A light tension spring takes the play out of a positioning stage. One end needs an anchor on a moving aluminium arm, and that anchor is this part.
- Datum: the arm's top, Z up. The arm is 3 mm thick, with a 3.00 mm hole through it.
- The spring runs level below the arm, its axis at Z −6. It ends in a hook of 0.5 mm wire, about 3 mm wide inside.
- The pull is sideways, up to 8.3 N, and varies with every move over millions of cycles.
- The hook must not slide up or drop off.
- The base lies at Z −14 and moves relative to the arm.
- The stage works in clean, dry air.
- 200 a year.

With 8 N to hold, the post is sized by the hole and the hook, not by strength. Its shank is 3.02, a press fit in the arm. The pull acts 3 mm below the arm, so the bending stress at the arm's face is 8.3 × 3 / 2.65, or about 9 MPa.

A 4 mm head, 0.8 high, rests on the arm and sets the depth. At the spring's height a neck 2 in diameter and 1.1 wide holds the 0.5 mm wire, with a full-width tip below it, so the hook can move neither up nor down. The post ends at Z −7.5, 6.5 above the base.

All of it is round, so I turn it from C45 bar, neck it and part it off in one set-up. The lower end has a 0.3 mm chamfer that leads it into the hole.

CAD program (CadQuery, mm):

```python
"""Spring post. Its head rests on the arm at z = 0; the spring's hook lies in the neck."""

import cadquery as cq

LEAD_IN = 0.3  # chamfer of bores and spigots
PRESS = 0.02  # interference of dowels and posts
SADDLE_Z = 22  # the arm's top; this and SPRING_Z are heights above the base's underside
SPRING_Z = 16
HOOK_POST_D = 3
HOOK_NECK_D = 2
HOOK_NECK_L = 1.1
HOOK_POST_L = 7.5
HOOK_HEAD_D, HOOK_HEAD_T = 4, 0.8
HOOK_NECK_Z = SPRING_Z - SADDLE_Z

neck = (
    cq.Workplane("XY", origin=(0, 0, HOOK_NECK_Z - HOOK_NECK_L / 2))
    .circle(HOOK_POST_D)
    .circle(HOOK_NECK_D / 2)
    .extrude(HOOK_NECK_L)
)

post = (
    cq.Workplane("XY")
    .circle((HOOK_POST_D + PRESS) / 2)
    .extrude(-HOOK_POST_L)
    .faces("<Z")
    .edges()
    .chamfer(LEAD_IN)
    .faces(">Z")
    .workplane()
    .circle(HOOK_HEAD_D / 2)
    .extrude(HOOK_HEAD_T)
    .cut(neck)
)

result = post
```
